Our charging dock presses a sprung contact against the back of the robot. We need the plate that it touches, one for each pole, 300 a year.

The two poles sit one above the other at 20 mm centres, and at least 6 mm must stay open between them. The robot parks within 25 mm sideways and 3 mm up or down. The contact tip is about 5 mm across.

Measured from the plate's middle, an M4 countersunk screw sits 40 mm to each side. Each clamps the plate against a brass sleeve of 6 mm outside diameter, which carries the current inward. An insulating block behind it can take a plate up to 130 mm long, sunk by 1.5 mm. Charging current is 5 A at 54.6 V, every day, in rooms that get mopped.

Wear and a clean surface matter more here than current: 5 A through 48 mm² is nothing. Brass conducts well and can be laser-cut, and 8 µm of nickel keeps the face from tarnishing in damp rooms.

The strip is 12 mm high. That catches a 5 mm tip that is 3 mm off, and leaves 8 mm between the poles. It is 116 mm long with round ends, so no corner catches the dock.

Thickness is 4 mm. The countersink for an M4 head is 2.25 mm deep, which leaves 1.75 mm of brass to clamp on the sleeve. Sunk by 1.5 mm, the strip still stands 2.5 mm proud of its block, so the contact meets metal first.

The screw heads begin 35.5 mm from the middle. Between them the face is plain over the whole parking error. The holes are drilled and countersunk after cutting.

CAD program (build123d, mm):

```python
"""Charging strip. Meets the dock's sprung contact. Its screws clamp it to brass sleeves, so no plastic lies in the current's joint."""

from build123d import *

STRIP = (116, 12, 4)
STRIP_SCREW_Y = 40
STRIP_SINK = 9
CLEAR = {3: 3.4, 4: 4.5, 5: 5.5, 6: 6.6, 8: 9, 2.9: 3.2, 3.5: 4, 4.2: 4.5}

with BuildPart() as strip:
    with BuildSketch():
        SlotOverall(*STRIP[:2])
    extrude(amount=STRIP[2])
    with Locations(*[(side * STRIP_SCREW_Y, 0, STRIP[2]) for side in (-1, 1)]):
        CounterSinkHole(CLEAR[4] / 2, STRIP_SINK / 2, counter_sink_angle=90)       # ISO 10642 M4

result = strip.part
```
